- Clamps a standard spray tip to a nozzle body on a crop spraying drone; removed by gloved hand to clean or change the tip.
- Datum: the nozzle body's end, on its axis; z up into the body.
- Body thread: 11/16-16 UN, 17.46 mm outside, from z = 0 to 9, then a 3 mm relief.
- Tip: a flange 15 mm across and 3.5 mm thick with its gasket, lying against the body's end. Below it the tip is 12 mm across and reaches z = −13; the spray fan must leave freely.
- A valve overhangs on one side from z = 13 upward.
- Liquid at up to 5 bar, so about 90 N on the flange.
- Pesticides, oils, sun, grit.
- 12,000 pieces a year.

The thread meets pesticides and is turned by hand many times, so I choose acetal: it hardly swells, and slides well. Plain acetal chalks and cracks in the sun, so it must be a UV-stabilised grade. The cap is moulded with a plain bore. The 11/16-16 UN thread is cut on a lathe, which saves an unscrewing mould.

A flat floor at z = −3.5 bears on the tip's flange and presses its gasket to the body's end. The floor is 3 mm thick, ample for 90 N. Its 12.3 mm hole passes the 12 mm tip, which stands 6.5 mm proud, so the fan is clear.

The thread runs from z = −1 to 10.5, past the body's 9 mm, so the cap never runs out of thread before it clamps. Below it, a relief of 17.76 mm lets the tool run out. The top stays 2.5 mm under the valve.

Four wings, 3 mm thick, reach 34 mm across, for a wet glove. The wall outside the thread is about 3 mm.

CAD program (FreeCAD, mm):

```python
"""Nozzle cap. Its flat floor clamps the tip's flange; the thread and its relief run on past the body's end."""

import math
import FreeCAD as App
import Part
from FreeCAD import Vector

NOZZLE_THREAD, NOZZLE_PITCH, TIP_FLANGE, TIP_BODY = 17.46, 1.588, (15, 3.5), 12  # 11/16-16 UN, and the standard spray tip with its strainer's flange


def tan(degrees):
    return math.tan(math.radians(degrees))


def outline(points):
    corners = [Vector(*p) for p in points]
    return Part.Face(Part.makePolygon(corners + corners[:1]))


def pin(at, z0, z1, d):
    return Part.makeCylinder(d / 2, z1 - z0, Vector(*at, z0))


def about_z(profile):
    """Half a section (radius, z), to revolve."""
    return outline([(r, 0, z) for r, z in profile])


NUT_TOP, NUT_FLOOR, NUT_RELIEF = 10.5, -TIP_FLANGE[1], (NOZZLE_THREAD + 0.3, -1)
NUT_CORE = NOZZLE_THREAD - 1.082 * NOZZLE_PITCH


def wing():
    """A wing along +x, whose walls lean out by 1 degree as z rises."""
    lean = (NUT_TOP + 3) * tan(1)
    sides = outline([(10, -1.5 + lean, -3), (10, 1.5 - lean, -3), (10, 1.5, NUT_TOP), (10, -1.5, NUT_TOP)])
    end = outline([(9, -2, -3), (17 - lean, -2, -3), (17, -2, NUT_TOP), (9, -2, NUT_TOP)])
    profile = outline([(9, -2, -3), (14, -2, -3), (18, -2, 2), (18, -2, NUT_TOP), (9, -2, NUT_TOP)])
    across = Vector(0, 4, 0)
    return sides.extrude(Vector(8, 0, 0)).common(end.extrude(across)).common(profile.extrude(across))


def cap_moulding():
    """A winged nut; z = 0 is the body's end."""
    hole, core = TIP_BODY / 2 + 0.15, NUT_CORE / 2
    axis = Vector(0, 0, 1)
    section = about_z([(hole, -6.5), (9, -6.5), (10.6, -5.4), (11.4, -3), (11.7, NUT_TOP), (core - 0.05, NUT_TOP), (core - 0.2, NUT_FLOOR), (hole, NUT_FLOOR)])
    nut = section.revolve(Vector(0, 0, 0), axis, 360)
    # The revolved seam lies under the first wing
    wings = [wing().rotated(Vector(0, 0, 0), axis, angle) for angle in (0, 90, 180, 270)]
    return nut.fuse(wings).removeSplitter().rotated(Vector(0, 0, 0), axis, 45)


relief, start = NUT_RELIEF
cap = cap_moulding()
cap = cap.cut([pin((0, 0), start, NUT_TOP, NOZZLE_THREAD), pin((0, 0), NUT_FLOOR, start, relief)])

result = cap.removeSplitter()
Part.show(result)
```
